Without extra weight our pool robot hardly sinks. Each of two weights must add at least 200 g, as low as possible, so that it lands on its wheels.

They go inside the sealed, dry box, one on each side of the battery. Each has a space 14.8 mm wide, 120 long and 30 high above the box's floor, with 11 mm corners on the outer side. Two plastic bosses stand in it on the centreline, 70 mm apart. They are 8 mm across and 13.9 high, with tops tapered to a 118 degree cone, and take 3.5 × 19 mm tapping screws from above. The weight mustn't rattle when the robot is dropped into the water or set down hard. The air in the box can be damp after a repair. 100,000 a year.

Steel gives the 200 g in about 26 cm³, which fits the space, so there is no need for lead. A bar 14 × 22 × 100 weighs 242 g before drilling and about 227 g after. It is sawn from bright flat bar, so only the length and the holes need work.

Resting on top of the bosses, it would sit 14 mm up. Instead I drill a 9 mm seat, 12 deep, into the underside over each boss, and the bar drops to 0.5 mm above the floor. The drill's own 118 degree point matches the boss's cone, so the screw pulls the bar down and centres it in one go, without rattle.

A 4 mm hole runs on through the top for the screw. About 8.5 mm of steel is left under its head, and the remaining 10 mm or so of thread bites in the boss. The bars are tumbled to take off the burrs and zinc plated against damp.

The model, in build123d:

```python
"""Ballast. Sits low over its bosses, so that the robot sinks upright, with about half a kilogram on its wheels"""

import math
from build123d import *

ON_Z = (Align.CENTER, Align.CENTER, Align.MIN)
BALLAST = (14, 100, 22)
BALLAST_SCREW_Y, BALLAST_HOLE, BALLAST_SEAT, DRILL_POINT = 35, 4, (9, 12), 118


def slope(degrees):
    return math.tan(math.radians(degrees))


def ballast_seat():
    """A drilled seat in the ballast; its cone centres the bar on its boss"""
    r, depth = BALLAST_SEAT[0] / 2, BALLAST_SEAT[1]
    with BuildPart() as seat:
        with BuildSketch(Plane.XZ):
            Polygon((0, -1), (r, -1), (r, depth), (0, depth + r / slope(DRILL_POINT / 2)), align=None)
        revolve(axis=Axis.Z)
    return seat.part


with BuildPart() as bar:
    Box(*BALLAST, align=ON_Z)
    with Locations((0, -BALLAST_SCREW_Y, BALLAST[2]), (0, BALLAST_SCREW_Y, BALLAST[2])):
        Hole(BALLAST_HOLE / 2)
    with Locations((0, -BALLAST_SCREW_Y), (0, BALLAST_SCREW_Y)):
        add(ballast_seat(), mode=Mode.SUBTRACT)

result = bar.part
```
